- Two of these hang a rope pulley under the fixed head of a lift mast. Positions are from the pulley's bolt.
- The head is a steel tube 60 mm wide, its flat underside 82 mm above the bolt. It reaches from 33 mm behind the bolt to 27 mm in front.
- The pulley is 76 mm in diameter, with a 21 mm long hub on an M10 bolt.
- A 5 mm rope comes up from a winch behind, and falls in front. Both falls are close to vertical. They pull with up to 2.35 kN each in lifting, and 3.3 kN if someone cranks too hard against a locked carriage.
- A slack rope mustn't leave the groove. A sleeve 10 mm in diameter on an M6 screw is available as a guard between the two plates.
- Dry indoor air with dust.
- Yearly need: 2,000.

The pair carries both falls, 6.6 kN at worst, so each plate hangs 3.3 kN from the head. In 3 mm S355 the bolt bears with 3,300 / (10 × 3) = 110 MPa, and the full 60 mm width at the top sees 18 MPa. Thicker plate isn't needed.

The outline is as wide as the head tube along its top edge, which gives the longest weld, and narrows to an 18 mm nose round the 10.5 mm bolt hole.

An ear behind carries one guard. Its 6.6 mm hole is 44 mm from the bolt, so the 10 mm sleeve stands 1 mm off the pulley's rim. A 5 mm rope can't get through that gap. This guard is on the side where the rope comes up from the winch.

A second ear keeps a slack rope in the groove in front. Without it the plate would end 18 mm from the bolt there, while the pulley's rim reaches 38 mm, and nothing would close the groove. The ear has a radius of 8 mm, and a 6.6 mm hole 40 mm in front of the bolt and 19 mm above it, for a second sleeve and screw. That sleeve stands 1.3 mm off the rim, and the ear stays 6 mm clear of the lift's carriage, which passes 54 mm in front of the bolt. Level with the bolt, an ear with its hole 44 mm out would clear the carriage by only 2 mm. When the mast's inner frame is drawn out upward for repair, its lower pulley would strike the front guard, so the head comes off first.

All three holes are wider than the plate is thick, so the laser cuts them with the outline. The plates are welded to the head and powder coated with it.

The model, in CadQuery:

```python
"""Head cheek. About the pulley's bolt."""

import math
import cadquery as cq

SHEET = 3
CLEAR = {6: 6.6, 8: 9, 10: 11, 12: 13}  # clearance holes, by metric thread
RAIL_TOP = 2015
PULLEY_HOLE = 10.5
HEAD_PULLEY_X, HEAD_PULLEY_Z, GUARD, PULLEY_NOSE, GUARD_NOSE = -70, 1893, 44, 18, 8
HEAD_X, HEAD_W, HEAD_H = -73, 60, 40
FRONT_GUARD_X, FRONT_GUARD_Z = 40, 19  # above the bolt, so that the ear clears the carriage


def nosed(corners, centre, r):
    """A plate that runs counter-clockwise through the corners and closes round a tangent nose."""
    def touch(point, turn):
        dx, dz = point[0] - centre[0], point[1] - centre[1]
        return math.atan2(dz, dx) + turn * math.acos(r / math.hypot(dx, dz))

    def on_nose(angle):
        return centre[0] + r * math.cos(angle), centre[1] + r * math.sin(angle)

    start, end = touch(corners[-1], 1), touch(corners[0], -1)
    middle = start + (end - start) % (2 * math.pi) / 2
    return (
        cq.Workplane("XZ")
        .polyline([*corners, on_nose(start)])
        .threePointArc(on_nose(middle), on_nose(end))
        .close()
        .extrude(SHEET / 2, both=True)
    )


top, back, nose = RAIL_TOP - HEAD_H - HEAD_PULLEY_Z, HEAD_X - HEAD_W / 2 - HEAD_PULLEY_X, PULLEY_NOSE
cheek = nosed([(back + HEAD_W, top), (back, top), (back, -nose)], (0, 0), nose)
cheek = cheek.union(nosed([(back, -nose), (back, nose)], (-GUARD, 0), GUARD_NOSE))  # ear for the rope guard behind
cheek = cheek.union(nosed([(0, FRONT_GUARD_Z + nose), (0, FRONT_GUARD_Z - nose)], (FRONT_GUARD_X, FRONT_GUARD_Z), GUARD_NOSE))  # and for the one in front
cheek = cheek.cut(cq.Workplane("XZ").circle(PULLEY_HOLE / 2).extrude(SHEET, both=True))
cheek = cheek.cut(cq.Workplane("XZ").center(-GUARD, 0).circle(CLEAR[6] / 2).extrude(SHEET, both=True))
cheek = cheek.cut(cq.Workplane("XZ").center(FRONT_GUARD_X, FRONT_GUARD_Z).circle(CLEAR[6] / 2).extrude(SHEET, both=True))

result = cheek
```
